When a rod lock is released by air, its hardened ring jumps forward and needs a soft stop. The ring's front end, 41.9 to 48.5 mm in diameter, rests 5.5 mm above the floor of an aluminium chamber. It needs at least 2.2 mm of free travel and must be caught within 3 mm. A 35 mm boss stands in the middle of the floor, and a coil spring 50.5 mm inside surrounds the space. At the full 1.0 MPa the ring presses with about 1,650 N. The stop must not wander while the lock is assembled. Greased, -10 to 60 °C; 1,500 a year.

A flat urethane ring is enough. At 3 mm thick it leaves 2.5 mm of free travel, inside the 2.2 to 3 mm window.

Its 34 mm bore is stretched over the 35 mm boss, so it holds itself in place without glue or a groove. The outside is 48 mm. Stretched, it grows to about 48.7 mm, which covers the whole end of the hardened ring and stays 0.9 mm clear of the spring. 1,650 N over some 470 mm² makes 3.5 MPa, which urethane takes again and again.

With a plain rectangular section, the part is just a slice of urethane tube, cut off on a saw. A mould would add nothing.

CAD program (CadQuery, mm):

```python
"""Damper."""

import cadquery as cq

STOP_D = 35
DAMPER_ID, DAMPER_OD, DAMPER_T = STOP_D - 1, 48, 3        # stretched onto the 35 mm boss, and captive under the hardened ring

result = cq.Workplane("XY").circle(DAMPER_OD / 2).circle(DAMPER_ID / 2).extrude(DAMPER_T)
```
